- Upper of two plates that hold a propeller's pair of folding blades; 16,000 a year.
- Datum: the rotor's axis, with x toward the blades.
- Below it is a forged hub, 156 x 50 mm with round ends. The plate must not stand out past it.
- The hub's four posts end at the plate's underside. M6 screws pass down through them, on a 44 mm circle at 45 degrees to x.
- Each blade turns on an M8 bolt at x = ±55, with a lock nut on top of the plate.
- A PTFE washer, 38 mm across, lies under the plate at each bolt and must be fully covered.
- Pull of a blade: about 4 kN outward at 2,000 rpm, shared with the hub.
- Rain and dust.

With the hub taking half, each bolt pulls on this plate with about 2 kN. In a 5 mm plate the M8 bears with 2,000 / (8 x 5) = 50 MPa. From hole to end there are 16 mm of metal, so the shear is 2,000 / (2 x 16 x 5) = 13 MPa. That is little for 7075-T6; the thickness is there to keep the plate flat over the washers, so that the blades turn with even friction.

The outline is a plain slot shape of 150 x 44 mm, 3 mm inside the hub's all round. It still covers the washers, with 1 mm to spare at the ends.

All features are flat, so it is laser-cut from sheet with every hole in the same pass, then tumbled to take off the sharp edges and anodised. The middle has a 20 mm hole. The plate is symmetrical, so it can't be fitted the wrong way up.

The part in CadQuery (millimetres):

```python
"""Clamp plate."""

import math
import cadquery as cq

PROP_PCR = 22
BLADE_X = 55
CLAMP_L = 156
CLAMP_W = 50
CLAMP_T = 5

CLEAR = {3: 3.4, 4: 4.5, 5: 5.5, 6: 6.6, 8: 9}

# The bolt circle reaches from the middle out to the four clamp screws
BOLT_XY = PROP_PCR * math.cos(math.radians(45))

result = (
    cq.Workplane("XY")
    .slot2D(CLAMP_L - 6, CLAMP_W - 6)
    .extrude(CLAMP_T)
    .cut(
        cq.Workplane("XY")
        .rect(2 * BOLT_XY, 2 * BOLT_XY, forConstruction=True)
        .vertices()
        .circle(CLEAR[6] / 2)
        .extrude(CLAMP_T)
    )
    .cut(
        cq.Workplane("XY")
        .pushPoints([(s * BLADE_X, 0) for s in (-1, 1)])
        .circle(8.2 / 2)
        .extrude(CLAMP_T)
    )
    .cut(cq.Workplane("XY").circle(20 / 2).extrude(CLAMP_T))
)
```
